This plate carries the electronics on a humanoid's back. Positions are across (right positive, seen from behind) / down from the middle of its top edge, in mm.

- Deck screws, M3, enter the top edge at ±30 and ±106. Two M3 standoffs meet the front at ±7/156.
- A cover screws up into the bottom edge, 195 down, at 0 and ±50.
- Units, each with two M3 screws side by side (spacing, centre): router 136, 0/37; power unit 104, 0/105; bus interface 16, 97/29; stop receiver 16, -97/29; contactor 28, -24/178; brake chopper 20, 50/178; fuse holder 16, -24/156. On the front: inertial unit 24, 15/179.
- The power unit's plugs leave forward within ±45, 91 to 107 down. Computer cables pass beside it.
- From the front, the lidar's 6 mm data cable enters the router at -18/49, and its 4 mm supply lead enters the power unit at -8/88.
- Cable clips, M3: ±88/97 and ±74/166.5.
- The units weigh 0.8 kg; allow 8 g.
- 20 a year.

At 8 g the units pull with only 0.8 × 9.81 × 8 = 63 N, so strength doesn't set the thickness. The edge threads do: M3 in 6.35 mm plate leaves 1.7 mm on each side. The plate is 6061, laser-cut, and its edges are then drilled and tapped in a jig.

The outline follows the units. It is 234 mm wide at the top, where the two small boxes stand outside the router, and tapers to 140 mm at the bottom.

A window of 92 x 76 mm lets the power unit's plugs and their cables through. Two narrower ones beside it pass the computers' cables. Between them stand webs 12 mm wide, which take the power unit's screws at ±52 mm. Another window behind the router passes the lidar's data cable, saves weight and leaves the router's screws in solid plate.

Each unit is screwed on from the opposite face through 3.4 mm holes. Clips go into threads in the plate itself.

CAD program (build123d, mm):

```python
"""Back plate. Seen from behind, x runs right from the middle, and y runs up from 27 mm below the top edge; z = 0 is the front face.
The x in each Unit runs left."""

from collections import namedtuple
from build123d import *

T6 = 6.35
PITCH = {2: 0.4, 3: 0.5, 4: 0.7, 5: 0.8, 6: 1, 8: 1.25, 16: 1, 38: 0.75, 48: 0.75, 56: 0.75}
TAP_DRILL = {2: 1.6, 3: 2.5, 4: 3.3, 5: 4.2, 8: 6.8}
CLEAR = {2: 2.2, 3: 3.4, 4: 4.5, 5: 5.5, 6: 6.6}
TAP_DEPTH = 8.5
Servo = namedtuple("Servo", "name frame head side length corner bolt row stations barrel thread flange circle bearing screw pin pin_circle seat disc "
                            "case_end wall_at room board cover socket motor stages rated peak speed")
Rollers = namedtuple("Rollers", "bore track outside width")
Socket = namedtuple("Socket", "width height length hood out pin")
LARGE = Servo(name="large", frame="large", head="large", side=54, length=126, corner=3, bolt=22.5, row=18, stations=(34, 46, 58, 70, 82, 94, 112),
              barrel=52, thread=48, flange=44, circle=36, bearing=Rollers(25, 32.7, 41, 8), screw=6, pin=4, pin_circle=17, seat=46, disc=2.9,
              case_end=28, wall_at=40, room=46, board=47, cover=9.5, socket=Socket(15, 6.9, 11, 9, 9.5, 2.2), motor=(30, 64), stages=(8.5, 59), rated=44.7, peak=75, speed=199)
HALF = LARGE.side / 2
Y = Vector(0, 1, 0)
ABOVE, BELOW = (Align.CENTER, Align.CENTER, Align.MIN), (Align.CENTER, Align.CENTER, Align.MAX)
CENTRE = [(0, 0)]


def grid(xs, ys):
    return [(x, y) for x in xs for y in ys]


def both(*sizes):
    return [sign * size for size in sizes for sign in (-1, 1)]


def mirrored(at):
    """A point and its mirror image."""
    return grid(both(at[0]), [at[1]])


def symmetric(*corners):
    """The corners of a right half, bottom to top, and their mirror images."""
    return [*corners, *[(-c[0], *c[1:]) for c in reversed(corners)]]


def outline(corners, radius=2):
    """A sketch through corners (x, y) or (x, y, radius), anticlockwise."""
    with BuildSketch() as sketch:
        Polygon(*[c[:2] for c in corners], align=None)
        for x, y, r in [(*c, radius)[:3] for c in corners]:
            if r:
                fillet(sketch.vertices().sort_by_distance((x, y, 0))[0], r)
    return sketch.sketch


def oblong(x0, x1, y0, y1, radius=2):
    return outline([(x0, y0), (x1, y0), (x1, y1), (x0, y1)], radius)


def disc(d, z0, z1, points=CENTRE, mode=Mode.ADD):
    with Locations(*[(x, y, min(z0, z1)) for x, y in points]):
        Cylinder(d / 2, abs(z1 - z0), align=ABOVE, mode=mode)


def bore(d, z0, z1, points=CENTRE):
    disc(d, z0, z1, points, Mode.SUBTRACT)


def drill(points, out, d, depth):
    """Holes into a face whose normal is out."""
    with Locations(*[Plane(p, z_dir=out) for p in points]):
        Cylinder(d / 2, depth, align=BELOW, mode=Mode.SUBTRACT)


def tap(points, out, d=3):
    drill(points, out, d, TAP_DEPTH)
    drill(points, out, TAP_DRILL[d], TAP_DEPTH + 2 * PITCH[d])


def window(x0, x1, y0, y1, t):
    extrude(oblong(*sorted((x0, x1)), y0, y1, 6), t, mode=Mode.SUBTRACT)


STANDOFF_HOLES = grid(both(7), [-129])
BACK_END = -168
BACK_HALF = 88
TOP_ROW, COVER_ROW = both(30, 106), (-50, 0, 50)
BACK_CLIP = (88, -70)
BATTERY_CLIP = (74, -139.5)
Unit = namedtuple("Unit", "name width height depth x z screws")
ROUTER = Unit("Router", 150, 60, 26, 0, -10, 136)
BUS_BOX = Unit("Bus interface", 28, 50, 22, -97, -2, 16)
POWER_BOX = Unit("Power board", 116, 42, 26, 0, -78, 104)
CONTACTOR = Unit("Contactor", 40, 30, 36, 24, -151, 28)
CHOPPER = Unit("Brake chopper", 32, 30, 36, -50, -151, 20)
STOP_BOX = Unit("Stop receiver", 28, 36, 22, 97, -2, 16)
IMU = Unit("Inertial unit", 36, 24, 12, -15, -152, 24)
FUSE_BOX = Unit("Precharge fuse holder", 26, 10, 12, 24, -129, 16)
BACK_UNITS = (ROUTER, BUS_BOX, POWER_BOX, CONTACTOR, CHOPPER, STOP_BOX, FUSE_BOX)


def unit_holes(unit, placed=True):
    return [(x - placed * unit.x, placed * unit.z) for x in both(unit.screws / 2)]


with BuildPart() as plate:
    extrude(outline(symmetric((BACK_HALF - 18, BACK_END), (BACK_HALF - 4, -140, 10), (BACK_HALF, -88, 20), (117, -30, 10), (117, HALF, 1))), T6)
    window(-46, 46, -122, -46, T6)  # the branches leave the power board here
    for sign in both(1):  # the computers' cables pass here
        window(sign * 58, sign * 78, -122, -46, T6)
    window(-60, 60, -36, 12, T6)
    bore(CLEAR[3], 0, T6, STANDOFF_HOLES + [p for unit in (*BACK_UNITS, IMU) for p in unit_holes(unit)])
    bore(3, 0, T6, mirrored(BACK_CLIP) + mirrored(BATTERY_CLIP))
    tap([(x, HALF, T6 / 2) for x in TOP_ROW], Y)
    tap([(x, BACK_END, T6 / 2) for x in COVER_ROW], -Y)

result = plate.part
```
